Body of a single-port SFP+ cage on a switch board: guides, holds, earths and cools one 1.5 W module. In mm: x right from centre, y behind the mouth, z above the board.

- Bay 14.0 x 8.95 from z 0.55; outside length 48.7.
- Module at most 13.8 wide.
- Module's rear at y 47.5: push it out with 11.5–22 N.
- Post under module, 2.65 wide, 0.65 deep, front face at y 2.45: hold 90 N, release under 7 N.
- Board holes, 0.85–1.05: x 7.125, y 16.5, 26.5, 34.3, 36.5, 39, 44, 46.5; x -7.125, y 11.5, 21.5, 31.5, 34.3, 39, 41.5, 44; y 48.6, x 0, ±4.8; (1.45, 11.5), (3.95, 31.5), (-1.45, 31.5).
- Connector: underside open from y 34.
- Light guide's barbs, 1.0 wide, 0.4 deep, x 0, backs z 11.15: forward from y 16.8, rearward from y 36.3. Above each back a ramp, 0.15 deep, runs out in 0.6.
- Light guide's legs, 1.25 square, stand on the roof at x ±2.92, y 19.5 and 37.5.
- Spring collar wraps the mouth, y 0.25–1.6.
- Roof openings: 3 across at most.
- 500,000 a year.

The hole rows are 14.25 mm apart around a 14.0 mm bay, so a 0.25 mm wall puts straight tails exactly over them. One blank of hard nickel silver, folded in a progressive die and nickel plated, makes the whole body, springs included, except the light guide's two clips.

The latch is a 5.0 mm tongue cut from the floor. Its triangular window catches the post at y 2.35, and the taper keeps bending stress fairly even along the tongue. At an estimated 4.6 N on the ridge, the root sees 6 x 4.6 x 6.75/(5 x 0.25²) = 596 MPa, under the strip's 660.

Two leaves folded in from the side walls reach forward to y 46.56, so a seated module bends them 0.94 mm. Their force, estimated at 15.8 N, needs a test.

Twelve 1.7 mm vents cool the module. Two clips have 1.2 mm windows for the barbs. Bent up from the roof, they would leave openings of 3.0 x 2.1 mm, which exceed the limit corner to corner: 3.7 mm against 3. So the roof stays whole there, and two separate clips of the same strip are laser-spotted onto it, each by a 1.5 mm foot that points rearward. The feet end at least 0.35 mm short of the vents behind them.

The model, in FreeCAD:

```python
"""Cage."""

import FreeCAD as App
import Part
from FreeCAD import Vector
from math import cos, radians, sin, tan

T, BEND_R = 0.25, 0.25
GRAIN_R = 0.4  # rounder, for the bends that lie along the hard strip's rolling direction
BAY_W, BAY_H, LENGTH = 14.0, 8.95, 48.7  # SFF-8432 module bay
MODULE_W = 13.8
BOARD, STANDOFF = 3.0, 0.3  # top of the host board, and the floor's height above it
SIDE, BOTTOM = BAY_W / 2 + T, BOARD + STANDOFF
TOP = BOTTOM + BAY_H + 2 * T
CORNER, GRAIN_CORNER = BEND_R + T, GRAIN_R + T
WALL_X, FLOOR_Z, ROOF_Z, REAR_Y = SIDE - T / 2, BOTTOM + T / 2, TOP - T / 2, LENGTH - T / 2  # middles of the walls
RELIEF, RUN_OUT, HAIRLINE = 0.2, 0.15, 0.02  # a punched slit; how far it passes a bend; a sheared or butted edge
WALL_END = LENGTH - T - RUN_OUT
VENT_D, VENT_PITCH, VENT_Y = 1.7, 10, 9.2
VENT_X = (3.55, 4.15, 4.15, 3.55)  # the two outer rows, from front to rear
TAIL_W, SHOULDER_W, FRONT_SHOULDER_W, SHOULDER_R = 0.6, 1.8, 2.4, 0.2
FRONT_TAILS = {1: (16.5, 26.5), -1: (11.5, 21.5)}
SHOULDER_TAILS = {1: (36.5, 46.5), -1: (31.5, 41.5)}
PLAIN_TAILS = (34.3, 39.0, 44.0)
REAR_TAIL_PITCH = 4.8
FLOOR_TAILS = ((1.45, 11.5, -1), (3.95, 31.5, -1), (-1.45, 31.5, 1))  # x, y, side of the kink
KINK_ROOT_W, KINK_ROOT_Z, KINK_W = 0.7, 2.6, 0.35
KINK = ((0.1, 2.7), (0.42, 2.0), (0.05, 1.1))  # offset and z along the kink
FLOOR_END = {1: 33.75, 0: 30.8, -1: 29.9}
FLOOR_STEP = {1: 5.1, -1: -2.2}
WINDOW_L, WINDOW_R, NOTCH_Z = 3.4, 0.6, {1: 4.6, -1: 4.2}
WINDOW_X = {1: 3.1, -1: 3.8}  # deeper on the right, to yield the whole tail
PIN_WINDOW_W, PIN_WINDOW_Y = 2.4, (11.8, 14.6)
SEAM_Z, KEY_NECK, KEY_HEAD, KEY_H = 4.1, 2.0, 2.8, 1.2  # dovetail seam in the left wall
CREASE_Z, CREASE = 3.625, 0.565  # the right front tails take the floor's fold between two half bends
LATCH_W, LATCH_SLOT, LATCH_KINK, LATCH_ROOT, LATCH_RISE = 5.0, 0.5, 6.9, 7.5, 0.85
LATCH_KNEE, LATCH_KNEE_RISE = 1.8, 0.5  # the tongue steepens ahead of its window, so that ridge and window's edge pass the post together
LATCH_RIDGE, LATCH_LIP = 0.75, 0.1
CATCH_W, CATCH_Y, CATCH_R = 3.8, (2.35, 6.7), 0.35
LEAF_Y, LEAF_CREST, LEAF_Z, LEAF_W, LEAF_TIP_W, LEAF_SLIT = 44.2, 48.15, 9.4, 5.0, 2.0, 0.3
LEAF_L, LEAF_ANGLE, KNEE_X = 3.5, 25, WALL_X - 0.9
LEAF_TIP_X, LEAF_TIP_Y = KNEE_X - LEAF_L * cos(radians(LEAF_ANGLE)), LEAF_CREST - LEAF_L * sin(radians(LEAF_ANGLE))
TAB_Y, TAB_Z, TAB_L, TAB_W, TAB_R = 39.35, 5.75, 2.0, 0.8, 0.75
TAB_BOW = (BAY_W - MODULE_W) / 2
EAR_Y, EAR_Z, EAR_W, EAR_GAP, FLARE_L, FLARE_ANGLE = 45.8, 4.65, 2.1, 0.05, 0.55, 15
EAR_WINDOW_Y, EAR_WINDOW_W = (46.25, 47.9), 1.3
LANCE_Y, LANCE_L, LANCE_W, LANCE_ANGLE = 47.65, 1.4, 0.9, 12
BRIDGE_Y = 16.8
BRIDGE_L = 1.5
STATIONS = (0, 18)
CLIP_W, CLIP_SILL, CLIP_TOP, CLIP_GAP = 2.6, TOP + 0.7, TOP + 2.05, 0.05
CLIP_FOOT = 1.5  # from the clip's front face to the foot's rear end, short of the vents
HOOK_W = 1.0
HOOK_PLAY = 0.1
BARB_Z = TOP + 1.4
RAMP, RAMP_H, PRELOAD = 0.15, 0.6, 0.05  # each clip is sprung onto a ramp at its barb's root, and holds the light guide's legs down on the roof
CLIP_WINDOW_Z = (CLIP_SILL, BARB_Z + RAMP_H * (RAMP - CLIP_GAP - PRELOAD) / RAMP)
HOOKS = ((BRIDGE_Y, -1), (BRIDGE_Y + STATIONS[1] + BRIDGE_L, 1))  # the light guide's faces that carry the barbs, and the way that each barb points

X, Y, Z = Vector(1, 0, 0), Vector(0, 1, 0), Vector(0, 0, 1)
XY, XZ, YZ = App.Rotation(), App.Rotation(X, 90), App.Rotation(Vector(1, 1, 1), 120)


def about(middle, width):
    return middle - width / 2, middle + width / 2


def block(x, y, z):
    """Makes a box, given by two values on each axis."""
    size = [max(values) - min(values) for values in (x, y, z)]
    return Part.makeBox(*size, Vector(min(x), min(y), min(z)))


def rounded(solid, axis, radius):
    """Fillets the straight edges that lie along the axis."""
    edges = [edge for edge in solid.Edges if abs(edge.tangentAt(edge.FirstParameter).dot(axis)) > 0.99]
    return solid.makeFillet(radius, edges)


def plate(plane, wire, thickness):
    """Makes a plate from its outline, with the plane in the middle of its thickness."""
    solid = Part.Face(wire).extrude(Vector(0, 0, thickness))
    solid.Placement = plane * App.Placement(Vector(0, 0, -thickness / 2), App.Rotation())
    return solid


def slot(start, end, width):
    """Makes the outline of a slot, from the centres of its round ends."""
    a, b = Vector(*start), Vector(*end)
    way = (b - a).normalize() * (width / 2)
    side = Vector(-way.y, way.x, 0)
    outline = [
        Part.LineSegment(a - side, b - side),
        Part.Arc(b - side, b + way, b + side),
        Part.LineSegment(b + side, a + side),
        Part.Arc(a + side, a - way, a - side),
    ]
    return Part.Wire([curve.toShape() for curve in outline])


def strip(plane, corners, width, radius=BEND_R, thickness=T):
    """Makes a bent strip, from the corners of its middle line and the inside radius of its bends."""
    points = [Vector(*corner) for corner in corners]
    ways = [(b - a).normalize() for a, b in zip(points, points[1:])]
    middle_r = radius + thickness / 2

    # Ends of the straight runs and middles of the bends, each with its direction
    ends = [(points[0], ways[0])]
    for point, before, after in zip(points[1:], ways, ways[1:]):
        half = before.getAngle(after) / 2
        setback = middle_r * tan(half)
        crest = point + (after - before).normalize() * (middle_r / cos(half) - middle_r)
        ends += [
            (point - before * setback, before),
            (crest, (before + after).normalize()),
            (point + after * setback, after),
        ]
    ends.append((points[-1], ways[-1]))

    left, right = [
        [p + Vector(-way.y, way.x, 0) * offset for p, way in ends]
        for offset in (thickness / 2, -thickness / 2)
    ]
    outline = []
    for side, other in ((right, left), (left[::-1], right[::-1])):
        outline.append(Part.LineSegment(side[0], side[1]))
        for bend_start, crest, bend_end, run_end in zip(side[1::3], side[2::3], side[3::3], side[4::3]):
            outline += [Part.Arc(bend_start, crest, bend_end), Part.LineSegment(bend_end, run_end)]
        outline.append(Part.LineSegment(side[-1], other[-1]))
    return plate(plane, Part.Wire([curve.toShape() for curve in outline]), width)


def tails(plane, places, root):
    """Makes round-tipped tails that hang from the height root."""
    return [plate(plane, slot((place, TAIL_W / 2), (place, root + TAIL_W / 2), TAIL_W), T) for place in places]


# Sleeve
bay = rounded(block(about(0, BAY_W), (0, WALL_END), (BOTTOM + T, TOP - T)), Y, BEND_R)
cage = rounded(block((-SIDE, SIDE), (0, WALL_END), (BOTTOM, TOP)), Y, CORNER).cut(bay)

# Seam: two dovetails locate the floor's upturned edge in the left wall, and laser spots hold it
key = ((-KEY_NECK, 0), (-KEY_HEAD, KEY_H), (KEY_HEAD, KEY_H), (KEY_NECK, 0))
seam = [(y + w / 2, SEAM_Z + h) for y in FRONT_TAILS[1] for w, h in key]
cage = cage.cut(
    strip(
        App.Placement(Vector(-WALL_X, 0, 0), YZ),
        [(0, SEAM_Z), *seam, (FLOOR_END[-1], SEAM_Z)],
        2 * T,
        SHOULDER_R - HAIRLINE / 2,
        HAIRLINE,
    )
)

# Rear wall, folded down from the roof, with three tails
fold_y, fold_z, fold_x = LENGTH - GRAIN_CORNER - RUN_OUT, TOP - GRAIN_CORNER - RUN_OUT, SIDE - CORNER - RUN_OUT
cage = cage.cut(block((-SIDE, SIDE), (fold_y, LENGTH), (fold_z, TOP)))
fold = [(fold_y, ROOF_Z), (REAR_Y, ROOF_Z), (REAR_Y, fold_z)]
cage = cage.fuse(strip(App.Placement(Vector(0, 0, 0), YZ), fold, 2 * fold_x, GRAIN_R))
rear = block((-SIDE, SIDE), about(REAR_Y, T), (BOTTOM, fold_z)).fuse(
    tails(App.Placement(Vector(0, REAR_Y, 0), XZ), (-REAR_TAIL_PITCH, 0, REAR_TAIL_PITCH), BOTTOM)
)
cage = cage.fuse(rear)

# Connector window, and all that the two side walls carry
low = (BOTTOM, BOTTOM + CORNER)
cage = cage.cut(block(FLOOR_STEP.values(), (FLOOR_END[0], WALL_END), low))
for s in (1, -1):
    wall, across = App.Placement(Vector(s * WALL_X, 0, 0), YZ), (s * BAY_W / 2, s * SIDE)
    cage = cage.cut(block((FLOOR_STEP[s], s * SIDE), (FLOOR_END[s], WALL_END), low))
    # Relief where the floor's bend ends
    relief_z = (BOTTOM, low[1] + RUN_OUT if s > 0 else NOTCH_Z[s])
    cage = cage.cut(block(across, (FLOOR_END[s], FLOOR_END[s] + RELIEF), relief_z))

    # Floor windows, out of which the front tails are cut
    for y in FRONT_TAILS[s]:
        window = block((s * WINDOW_X[s], s * (2 * SIDE - WINDOW_X[s])), about(y, WINDOW_L), low)
        cage = cage.cut(rounded(window, Z, WINDOW_R))
    notch_w = (WINDOW_L - FRONT_SHOULDER_W) / 2
    for y in FRONT_TAILS[s]:
        for notch_y in about(y, WINDOW_L - notch_w):
            notch = slot((notch_y, BOTTOM), (notch_y, NOTCH_Z[s] - notch_w / 2), notch_w)
            cage = cage.cut(plate(wall, notch, 2 * T))

    # The wall's lower edge, with shoulders and seven tails
    edge = block(across, (FLOOR_END[s] + RELIEF, WALL_END), low)
    for places, width in ((FRONT_TAILS[s], FRONT_SHOULDER_W), (SHOULDER_TAILS[s], SHOULDER_W)):
        for y in places:
            shoulder = block(across, about(y, width), (BOARD, NOTCH_Z[s] + SHOULDER_R))
            edge = edge.fuse(rounded(shoulder, X, SHOULDER_R))
    edge = edge.fuse(tails(wall, FRONT_TAILS[s] + SHOULDER_TAILS[s] + PLAIN_TAILS, BOTTOM))
    cage = cage.fuse(edge)

    # Tapered kick-out leaf, which holds the module's post against the latch and pushes a released module out
    x, knee, tip, rake = s * WALL_X, (s * KNEE_X, LEAF_CREST), (s * LEAF_TIP_X, LEAF_TIP_Y), radians(LEAF_ANGLE)
    root = LEAF_CREST - 2 * GRAIN_R
    cage = cage.cut(block(across, (root, WALL_END), about(LEAF_Z, LEAF_W + 2 * LEAF_SLIT)))
    for z in about(LEAF_Z, LEAF_W + LEAF_SLIT):
        slit = slot((LEAF_Y + LEAF_SLIT / 2, z), (WALL_END - LEAF_SLIT / 2, z), LEAF_SLIT)
        cage = cage.cut(plate(wall, slit, 2 * T))
    leaf = [(x, root), (x, LEAF_CREST), knee, tip]
    cage = cage.fuse(strip(App.Placement(Vector(0, 0, LEAF_Z), XY), leaf, LEAF_W, GRAIN_R))
    leaf_turn = App.Rotation(X, Vector(s * cos(rake), sin(rake), 0))
    leaf_plane = App.Placement(Vector(*tip, LEAF_Z), leaf_turn * XZ)
    for side in (1, -1):
        taper = [(0, side * LEAF_TIP_W / 2), (LEAF_L - CORNER, side * LEAF_W / 2), (0, side * LEAF_W / 2)]
        outline = Part.makePolygon([Vector(*point) for point in taper + taper[:1]])
        cage = cage.cut(plate(leaf_plane, outline, 2 * T))

    # Side tab, bowed inward in a punched slit: a fixed guide that narrows the module's play ahead of the connector
    root, end = TAB_Y - RUN_OUT, TAB_Y + TAB_L
    cage = cage.cut(block(across, (root, end + 2 * RELIEF), about(TAB_Z, TAB_W + 2 * RELIEF)))
    bow = [(x, root), (x, TAB_Y), (x - s * TAB_BOW, TAB_Y + TAB_L / 2), (x, end)]
    cage = cage.fuse(strip(App.Placement(Vector(0, 0, TAB_Z), XY), bow, TAB_W, TAB_R))

    # The rear wall's ear
    ear_x, root, flare = s * (WALL_X + T + EAR_GAP), s * (SIDE - BEND_R - RUN_OUT), radians(FLARE_ANGLE)
    cage = cage.cut(block((root, s * SIDE), about(REAR_Y, T), (BOTTOM, EAR_Z + EAR_W / 2 + RELIEF)))
    ear = [(root, REAR_Y), (ear_x, REAR_Y), (ear_x, EAR_Y), (ear_x + s * FLARE_L * sin(flare), EAR_Y - FLARE_L * cos(flare))]
    cage = cage.fuse(strip(App.Placement(Vector(0, 0, EAR_Z), XY), ear, EAR_W))
    cage = cage.cut(block(about(ear_x, T), EAR_WINDOW_Y, about(EAR_Z, EAR_WINDOW_W)))

    # Lance that catches in the ear's window
    root, rise = LANCE_Y + RUN_OUT, radians(LANCE_ANGLE)
    cage = cage.cut(block(across, (LANCE_Y - LANCE_L - RELIEF, root), about(EAR_Z, LANCE_W + 2 * RELIEF)))
    ramp = [(x, root), (x, LANCE_Y), (x + s * LANCE_L * sin(rise), LANCE_Y - LANCE_L * cos(rise))]
    cage = cage.fuse(strip(App.Placement(Vector(0, 0, EAR_Z), XY), ramp, LANCE_W, GRAIN_R))

# Crease in the right front tails, where the floor's fold runs across them
high, end = CREASE_Z + CREASE + RELIEF, CREASE_Z - CREASE - RELIEF
crease = [(WALL_X, high), (WALL_X, CREASE_Z + CREASE), (WALL_X + CREASE, CREASE_Z), (WALL_X, CREASE_Z - CREASE), (WALL_X, end)]
for y in FRONT_TAILS[1]:
    cage = cage.cut(block(about(WALL_X, T), about(y, FRONT_SHOULDER_W), (end, high)))
    cage = cage.fuse(strip(App.Placement(Vector(0, y, 0), XZ), crease, FRONT_SHOULDER_W))
    for s in (1, -1):
        cage = cage.cut(block(about(WALL_X, CORNER), (y + s * TAIL_W / 2, y + s * FRONT_SHOULDER_W), (0, BOARD)))

# Latch tongue with its lip and triangular window
cage = cage.cut(block(about(0, LATCH_W + 2 * LATCH_SLOT), (0, LATCH_KINK + RUN_OUT), low))
for x in about(0, LATCH_W + LATCH_SLOT):
    slit = slot((x, 0), (x, LATCH_ROOT - LATCH_SLOT / 2), LATCH_SLOT)
    cage = cage.cut(plate(App.Placement(Vector(0, 0, FLOOR_Z), XY), slit, T))
tongue = [(LATCH_KINK + RUN_OUT, 0), (LATCH_KINK, 0), (LATCH_KNEE, LATCH_KNEE_RISE), (LATCH_RIDGE, LATCH_RISE), (LATCH_LIP, 0)]
cage = cage.fuse(
    strip(App.Placement(Vector(0, 0, 0), YZ), [(y, FLOOR_Z + rise) for y, rise in tongue], LATCH_W, GRAIN_R)
)
triangle = [(-CATCH_W / 2, CATCH_Y[0]), (CATCH_W / 2, CATCH_Y[0]), (0, CATCH_Y[1])]
outline = Part.makePolygon([Vector(x, y, BOTTOM) for x, y in triangle + triangle[:1]])
catch = Part.Face(outline).extrude(Vector(0, 0, LATCH_RISE + T))
cage = cage.cut(rounded(catch, Z, CATCH_R))

# Three kinked tails, bent down from the floor
x, y, _ = FLOOR_TAILS[0]
cage = cage.cut(block(about(x, PIN_WINDOW_W), PIN_WINDOW_Y, low))
cage = cage.cut(block(about(x, KINK_ROOT_W + 2 * RELIEF), (y - GRAIN_CORNER, PIN_WINDOW_Y[0]), low))  # relief
for x, y, s in FLOOR_TAILS:
    bend = [(y - GRAIN_CORNER - RELIEF, FLOOR_Z), (y, FLOOR_Z), (y, KINK_ROOT_Z)]
    cage = cage.fuse(strip(App.Placement(Vector(x, 0, 0), YZ), bend, KINK_ROOT_W, GRAIN_R))
    start, middle, end = [Vector(x + s * out, z, 0) for out, z in KINK]
    centre = Part.Circle(start, middle, end).Center
    inner, outer = [
        [p + (p - centre).normalize() * offset for p in (start, middle, end)]
        for offset in (-KINK_W / 2, KINK_W / 2)
    ]
    # Outermost points of the kink's round ends
    start_tip, end_tip = [
        p + Vector(centre.y - p.y, p.x - centre.x, 0).normalize() * (way * KINK_W / 2)
        for p, way in ((start, s), (end, -s))
    ]
    outline = [
        Part.Arc(*outer),
        Part.Arc(outer[2], end_tip, inner[2]),
        Part.Arc(*inner[::-1]),
        Part.Arc(inner[0], start_tip, outer[0]),
    ]
    kink = plate(App.Placement(Vector(0, y, 0), XZ), Part.Wire([arc.toShape() for arc in outline]), T)
    cage = cage.fuse(kink)

# Twelve vents in three staggered rows
vents = []
for i, x in enumerate(VENT_X):
    y = VENT_Y + i * VENT_PITCH
    vents += [(0, y), (x, y + VENT_PITCH / 2), (-x, y + VENT_PITCH / 2)]
cage = cage.cut([Part.makeCylinder(VENT_D / 2, T, Vector(x, y, TOP - T)) for x, y in vents])

# Two separate windowed clips for the light guide, laser-spotted onto the roof; their bends lie across the rolling direction
for face, way in HOOKS:
    y = face + way * (CLIP_GAP + T / 2)
    foot_end, foot_z = y - T / 2 + CLIP_FOOT, TOP + T / 2
    clip = [(foot_end, foot_z), (y, foot_z), (y, CLIP_TOP)]
    cage = cage.fuse(strip(App.Placement(Vector(0, 0, 0), YZ), clip, CLIP_W))
    cage = cage.cut(block(about(0, HOOK_W + 2 * HOOK_PLAY), about(y, T), CLIP_WINDOW_Z))

result = cage.removeSplitter()
Part.show(result)
```
